- Design the metal end of an outdoor insulator for a pole-mounted fuse cutout. The same part serves top and bottom, turned over; 40,000 a year.
- Datum: the axis of the insulator's core rod, and a plane square to it, midway through the bolted joint.
- The rod is 25 mm glass-epoxy. Its end stops 3 mm short of the plane.
- One M10 bolt, parallel to the rod and 79 mm in front of it, carries flat straps or a cast hinge. They bear 5 mm either side of the plane, from 65 mm forward.
- The hinge has a locating channel 26.3 mm wide and 3 mm deep.
- Silicone is later moulded over the rod end, 44 mm across and up to 9 mm beyond the plane. It needs about 3 mm of cover and stops 42 mm in front of the rod.
- Worst load: 200 N parallel to the rod, 218 mm in front of it.
- Rain and sun, for decades.

The part has to turn a round rod end into a flat bolting face, 40,000 times a year. Forging in S355 makes socket and lug in one piece, with no weld under the rubber. Hot-dip zinc protects the bare lug.

The lug is 26 mm wide at its mid-plane, and its draft leaves at most 25.65 mm inside the hinge's 26.3 mm channel. So it drops in with 0.65 mm of play and can swivel there by no more than about 1.4 degrees either way. It is 10 mm thick. With the 200 N load 139 mm beyond the bolt, the section through the 11 mm hole sees 200 × 139 / 233 mm³ = 119 MPa, well inside S355.

The socket is machined to 25.25 mm, which gives the rod 0.25 mm of play, and a lead-in at the mouth guides it. It is 27 mm deep, and its floor stops the rod at the right height. The wall, 4.5 mm or more behind the lead-in, is then crimped onto the rod; that grip must be tested.

The dies part at the lug's mid-plane. Away from the socket, on the side that lies in the hinge, the lug's sides have 5 degrees of draft; on the other side, lug and socket both have 3. In plan, a 5 mm radius blends the two. Under the lug, the corner where it meets the socket has a 5 mm radius too, and the rim of that face 1.5 mm like the top's: if they were sharp, the steel could fold at the one and fail to fill the other. The equal draft keeps the lug's outline 0.24 mm outside the socket's wall, so that the rim's radius can run right round the back. With 5 degrees, the outline would sink into the wall 7 mm below the mid-plane.

The part in CadQuery (millimetres):

```python
"""End fitting."""

import cadquery as cq

FORGE_DRAFT, SOCKET_DRAFT = 5, 3  # above and below the parting plane
LUG_Z, LUG_X, LUG_W, LUG_T = 236, 96, 26, 10
ROD_D, ROD_HALF, FITTING_D, FITTING_L = 25, 233, 38, 30
SLIP, LEAD_IN = 0.25, 1  # play and chamfer of the socket before it is crimped
BOLT_X = 79
BOLT_HOLE = 11


def end_fitting_forging():
    plan = (
        cq.Sketch()
        .push([(LUG_X / 2, 0)])
        .rect(LUG_X, LUG_W)
        .reset()
        .vertices(">X")
        .fillet(3)
        .reset()
        .circle(FITTING_D / 2)
        .clean()
        .vertices(cq.selectors.BoxSelector((1, -FITTING_D, -1), (FITTING_D / 2, FITTING_D, 1)))
        .fillet(5)
        .reset()
    )
    upper = cq.Workplane("XY").placeSketch(plan).extrude(LUG_T / 2, taper=FORGE_DRAFT)
    lower = cq.Workplane("XY").placeSketch(plan).extrude(-FITTING_L - 1, taper=SOCKET_DRAFT)
    boss = (
        cq.Workplane("XY", origin=(0, 0, -LUG_T / 2))
        .circle(FITTING_D / 2 - 0.5)
        .extrude(LUG_T / 2 - FITTING_L, taper=SOCKET_DRAFT)
    )
    # A wide plate on the boss, with the corner's radius between them, shapes the underside
    under = (
        cq.Workplane("XY", origin=(0, 0, -LUG_T / 2))
        .circle(2 * LUG_X)
        .extrude(2 * LUG_T)
        .union(boss)
        .faces("%CONE")
        .edges(">Z")
        .fillet(5)
    )
    forging = upper.union(lower).intersect(under)
    forging = forging.edges("|Y").edges("<Z").fillet(1.5)  # runs on round the whole rim of the underside
    return forging.faces("<Z or >Z").edges().fillet(1.5)


socket = (
    cq.Workplane("XY", origin=(0, 0, ROD_HALF - LUG_Z))
    .circle((ROD_D + SLIP) / 2)
    .extrude(-FITTING_L)
)
lead_in = (
    cq.Workplane("XY", origin=(0, 0, -FITTING_L))
    .circle(ROD_D / 2 + LEAD_IN)
    .extrude(LEAD_IN, taper=45)
)
bolt_hole = (
    cq.Workplane("XY")
    .center(BOLT_X, 0)
    .circle(BOLT_HOLE / 2)
    .extrude(LUG_T, both=True)
)

result = end_fitting_forging().cut(socket).cut(lead_in).cut(bolt_hole)
```
